Three planet pins in a reducer need support at their rear ends, and the rotating carrier needs a rear bearing; one piece does both. Depths run back from the face that meets the output shaft's bridges. Pins with 4.2 mm ends at 9.7 mm radius enter 1.85 mm. Midway between them, three M2.5 screws at 12.3 mm radius reach 2.9 mm in; 14 degrees from each, one on the other side, a 2 mm dowel at 13.5 mm radius reaches 2.8 mm. A 20 × 32 × 7 mm ball bearing starts at 3.3 mm. Through the middle passes the input hub, 9 mm across at first and 16.2 mm from 2.8 mm on. The piece turns inside a 32 mm bore. It passes on half of a 30 N·m peak, and the bearing takes 480 N sideways and 294 N of thrust. Output: 20,000 a year.

The pins sit at 9.7 mm radius and the bearing journal has a radius of 10, so through holes for the pins would cut the journal open. I make their sockets blind, 2 mm deep in a disc 3 mm thick, and the journal stays whole. Each pilot hole just breaks into the hollow skirt, which lets air out as the pin is pressed in.

The disc is 31 mm across, for 0.5 mm of running room. A 22 mm shoulder, 0.3 mm high, meets the bearing's inner ring and keeps the disc off the outer one. The skirt is bored to 17 mm, 0.4 mm clear of the hub, and leaves 1.5 mm of wall under the bearing.

It is turned from 42CrMo4 bar, already tempered to 30 HRC, and the journal is ground. The screws thread straight into the disc. Pin and dowel holes are drilled small and reamed together with the shaft, so the pins stand parallel; the two pieces then stay a pair. The pins' pilot holes take a flat-bottomed drill: the 1.2 mm point of an ordinary 4 mm one would break into the grinding relief beside the journal's shoulder.

CAD program (build123d, mm):

```python
"""Carrier plate, standing on the end of its skirt at z = 0; the face that meets the shaft's bridges is on top, at z = 10.3."""

from math import cos, radians, sin
from build123d import *

SEAT_FIT = 0.01  # m5 journals and H7 housings lie this far over size
PRESS = 0.02  # interference of the pins in their sockets
EDGE = 0.2
LEAD_IN = 0.3
RELIEF_WIDTH, RELIEF_DEPTH = 1.1, 0.2  # run-out of the grinding wheel
SHOULDER_HEIGHT = 0.3  # keeps the carrier's cheeks off the outer rings
REAM_SHORT = 0.5
PAIR_STOCK = 0.2  # left in the holes that are reamed through shaft and carrier plate together
REAR_BORE, REAR_OUTSIDE, REAR_WIDTH = REAR_BEARING = 20, 32, 7  # 6804
PLANETS = 3
PLANET_ORBIT = 9.7  # radius at which the pins sit
PLANET_ANGLES = [360 * k / PLANETS for k in range(PLANETS)]
STUB_D = 4.2
CARRIER_D, PLATE_THICK, PLATE_BORE, SKIRT_BORE, REAR_SHOULDER_D = 31, 3, 10, 17, 22
SKIRT_DEPTH, STUB_SOCKET_DEPTH = 8, 2  # the sockets vent into the skirt
CARRIER_SCREW = 2.5
CARRIER_SCREW_CIRCLE = 24.6
CARRIER_DOWEL_D = 2
CARRIER_DOWEL_CIRCLE = 27
CARRIER_DOWEL_ASIDE, CARRIER_DOWEL_SIDES = 14, (-1, -1, 1)  # degrees from the screws; the odd one lets the plate on only as it was reamed
CARRIER_SOCKET_D = CARRIER_DOWEL_D
REAR_CHEEK = REAR_WIDTH + SHOULDER_HEIGHT
PLATE_TOP = REAR_CHEEK + PLATE_THICK
PLATE_OUTSIDE = [
    (REAR_BORE + SEAT_FIT, 0, LEAD_IN), (REAR_BORE + SEAT_FIT, REAR_WIDTH),
    (REAR_SHOULDER_D, REAR_WIDTH), (REAR_SHOULDER_D, REAR_CHEEK), (CARRIER_D, REAR_CHEEK, EDGE), (CARRIER_D, PLATE_TOP, EDGE)]
PLATE_INSIDE = [(SKIRT_BORE, 0, LEAD_IN), (SKIRT_BORE, SKIRT_DEPTH), (PLATE_BORE, SKIRT_DEPTH, LEAD_IN), (PLATE_BORE, PLATE_TOP)]


def polar(radius, angle):
    return radius * cos(radians(angle)), radius * sin(radians(angle))


def hole_circle(diameter, count, start=0):
    return [polar(diameter / 2, start + 360 * k / count) for k in range(count)]


PIN_PLACES = hole_circle(2 * PLANET_ORBIT, PLANETS)
CARRIER_SCREW_PLACES = hole_circle(CARRIER_SCREW_CIRCLE, PLANETS, 180 / PLANETS)
CARRIER_DOWEL_PLACES = [polar(CARRIER_DOWEL_CIRCLE / 2, angle + 180 / PLANETS + side * CARRIER_DOWEL_ASIDE)
                        for angle, side in zip(PLANET_ANGLES, CARRIER_DOWEL_SIDES)]


def chamfered(corners):
    """The (radius, height) points of a turned outline, with its chamfers cut."""
    at = [Vector(corner[0] / 2, corner[1]) for corner in corners]
    points = []
    for k, corner in enumerate(corners):
        beside = (at[k - 1], at[(k + 1) % len(at)])
        points += [at[k] + (other - at[k]).normalized() * corner[2] for other in beside] if len(corner) > 2 else [at[k]]
    return [(point.X, point.Y) for point in points]


def half_section(outside, inside=None):
    """The sketch that is revolved about Z: what lies between two turned outlines, or between one and the axis."""
    inside = inside or [(0, outside[0][1]), (0, outside[-1][1])]
    with BuildSketch(Plane.XZ) as section:
        with BuildLine():
            Polyline(chamfered(outside + inside[::-1]), close=True)
        make_face()
    return section.sketch


def countersunk_bore(diameter, depth):
    """A plain bore with its mouth broken, from z = 0 down."""
    with BuildPart() as hole:
        revolve(half_section([(diameter, -depth), (diameter, -EDGE / 2), (diameter + EDGE, 0)]), Axis.Z)
    return hole.part


def groove(floor_d, open_d, start, width):
    """The half section of a ring groove."""
    small, large = sorted((floor_d, open_d))
    return half_section([(large, start), (large, start + width)], [(small, start), (small, start + width)])


with BuildPart() as plate:
    revolve(half_section(PLATE_OUTSIDE, PLATE_INSIDE), Axis.Z)
    revolve(groove(REAR_BORE - 2 * RELIEF_DEPTH, CARRIER_D, REAR_WIDTH - RELIEF_WIDTH, RELIEF_WIDTH), Axis.Z, mode=Mode.SUBTRACT)
    with Locations(Plane.XY.offset(PLATE_TOP)):
        # The pins' sockets are blind, and leave the journal whole
        with Locations(PIN_PLACES):
            Hole((STUB_D - PAIR_STOCK) / 2, STUB_SOCKET_DEPTH + REAM_SHORT)
            add(countersunk_bore(STUB_D - PRESS, STUB_SOCKET_DEPTH), mode=Mode.SUBTRACT)
        with Locations(CARRIER_SCREW_PLACES):
            add(countersunk_bore(CARRIER_SCREW, PLATE_THICK), mode=Mode.SUBTRACT)
        with Locations(CARRIER_DOWEL_PLACES):
            add(countersunk_bore(CARRIER_SOCKET_D, PLATE_THICK), mode=Mode.SUBTRACT)

result = plate.part
```
